Visitors tap a touch screen in a robot's chest. This part joins the screen to the torso's frame, and ten are needed a year. All positions count from the screen's centre.

- Screen: 180 mm wide, 230 high, 1.25 kg, with four M4 holes on a 75 mm square in its back.
- Frame: two upright side plates, each 6 mm thick, with their middles 214 mm apart. Their front edges lie in one plane behind the screen and have M4 threads 100 mm above and below the centre.
- The screen's cable leaves its back 76 mm below the centre and 25 mm to one side.
- A finger may press with 50 N; the screen should not visibly give.
- The screen is fixed to this part on the bench, and both then go in from the front.

A flat sheet bridges the two side plates: 3 mm aluminium 6061-T6, laser-cut and drilled, 226 x 224 mm. It reaches past the screen's sides, so the four frame screws stay in reach from the front once the screen is on.

Two windows of 150 x 36 mm lie 76 mm above and below the centre. The cable passes through the lower one. The sheet is symmetrical, so it fits either way up.

Between the windows a band 116 mm high carries the screen. For 50 N in the middle of a 214 mm span, the bending is 2.7 N m and the stress 2,700 / (116 x 3² / 6) = 15.5 MPa. The band gives by about 0.6 mm, which nobody will notice. All eight holes are 4.5 mm clearance holes, since the threads are in the screen and the frame.

The part in CadQuery (millimetres):

```python
"""Screen plate."""

import cadquery as cq

CLEARANCE = {2: 2.4, 2.5: 2.9, 3: 3.4, 4: 4.5, 5: 5.5, 6: 6.6, 8: 9}
DECK_T = 6
SHEET_T = 3
SCREEN_VESA = 75
SIDE_X = 104
PANEL_BOLTS = 200
PANEL_W, PANEL_SPAN = 226, 2 * SIDE_X + DECK_T

outline = cq.Workplane("XY").box(PANEL_W, PANEL_BOLTS + 24, SHEET_T).edges("|Z").fillet(5)
windows = (
    cq.Workplane("XY")
    .pushPoints([(0, y) for y in (-76, 76)])
    .box(150, 36, SHEET_T)
    .edges("|Z")
    .fillet(10)
)

result = (
    outline.cut(windows)
    .faces(">Z")
    .workplane(origin=(0, 0, 0))
    .rarray(PANEL_SPAN, PANEL_BOLTS, 2, 2)
    .hole(CLEARANCE[4])
    .faces(">Z")
    .workplane(origin=(0, 0, 0))
    .rarray(SCREEN_VESA, SCREEN_VESA, 2, 2)
    .hole(CLEARANCE[4])
)
```
